The user raises a trailer's nose by turning an upright screw by hand. This part joins the screw to a bought revolving knob. Heights in mm above the fixed cap plate under it.

- Screw: 20 diameter, ends at 30.
- Steel collar on the screw: 35 diameter, from 0.5 to 20.5.
- A 6 mm cross pin, 45 long, goes through collar and screw at 10.5 and must drive this part too. It is driven in from the side, last.
- Keep 1 clear of the cap plate.
- Knob: M8 stud, 15.5 long below its shoulder, with a lock nut.
- Torque: 1.5 N m with 750 N on the jockey wheel. Aim for under 20 N at the knob; survive 150 N.
- Rain, frost and sun; bare hands.
- 1,500 a year.

Bare hands, weather and 1,500 a year suit a moulding: it needs no coating and comes out with hub, arm and cover in one. I choose PA6-GF30.

A throw of 135 turns 1.5 N m into 11 N. The arm is an upside-down channel, 34 high with walls of 3.5 and 1 degree of draft. It is stiff without thick spots, and rain runs off its closed top. The roof inside is at 31.5, just over the screw's end.

Inside, a hub of 42 surrounds the collar. At 150 N the torque is 20 N m, so the pin presses on each hub wall with about 520 N over 6 x 3.4 mm: 26 MPa, which the glass-filled nylon bears. The pin's hole is drilled right through the outer skirt as well, so the pin can be driven in from outside. The knob's hole is 8.4, and its nut sits out of the way in the channel.

CAD program (CadQuery, mm):

```python
"""Crank. The screw's axis is z, and z = 0 is the crank's lower rim, 1 above the cap plate's top (JOCKEY_TOP + PLATE)."""

from math import hypot, sqrt
import cadquery as cq

PLATE = 6
PLAY = 0.5
JOCKEY_TOP = 1030
THRUST_D, COLLAR_H = 35, 20  # the steel collar's diameter and height
PIN_D = 6
CRANK_Z = JOCKEY_TOP + PLATE + 1
CRANK_H = 34
CRANK_THROW = 135
CRANK_BOSS = 34
CRANK_TIP = 18
SKIN = 3.5
DRAFT = 1
PIN_Z = JOCKEY_TOP + PLATE + PLAY + COLLAR_H / 2
WAIST = CRANK_TIP + 6
NECK_R = 20


def outline(inset=0):
    """The boss and the arm, with rounded necks between them, counter-clockwise."""
    boss, waist, tip, neck = CRANK_BOSS - inset, WAIST - inset, CRANK_TIP - inset, NECK_R + inset
    # (nx, ny) is the normal of the arm's upper side
    nx = (waist - tip) / CRANK_THROW
    ny = sqrt(1 - nx**2)
    # the neck's centre, across and along the arm's side
    across = waist + neck
    along = sqrt((boss + neck) ** 2 - across**2)
    cx, cy = across * nx + along * ny, across * ny - along * nx
    side_x, side_y = cx - neck * nx, cy - neck * ny
    scale = boss / hypot(cx, cy)
    boss_x, boss_y = cx * scale, cy * scale
    tip_x, tip_y = CRANK_THROW + tip * nx, tip * ny
    return (
        cq.Workplane("XY")
        .moveTo(tip_x, tip_y)
        .lineTo(side_x, side_y)
        .tangentArcPoint((boss_x, boss_y), relative=False)
        .threePointArc((-boss, 0), (boss_x, -boss_y))
        .tangentArcPoint((side_x, -side_y), relative=False)
        .lineTo(tip_x, -tip_y)
        .threePointArc((CRANK_THROW + tip, 0), (tip_x, tip_y))
        .close()
    )


def crank_body():
    crank = outline().extrude(CRANK_H, taper=DRAFT).faces(">Z").edges().fillet(3)
    hollow = outline(SKIN).extrude(CRANK_H - SKIN, taper=DRAFT)
    # the hub, round the screw's collar
    hub = cq.Workplane("XY").circle(THRUST_D / 2 + SKIN).extrude(CRANK_H - SKIN, taper=-DRAFT)
    bore = cq.Workplane("XY").circle((THRUST_D + 0.7) / 2).extrude(CRANK_H - SKIN, taper=0.5)
    return crank.cut(hollow).union(hub).cut(bore)


tip_hole = cq.Workplane("XY", origin=(CRANK_THROW, 0, CRANK_H)).circle(8.4 / 2).extrude(-2 * SKIN)
pin_hole = cq.Workplane("XZ", origin=(0, CRANK_BOSS, PIN_Z - CRANK_Z)).circle(PIN_D / 2).extrude(2 * CRANK_BOSS)

result = crank_body().cut(tip_hole).cut(pin_hole)
```
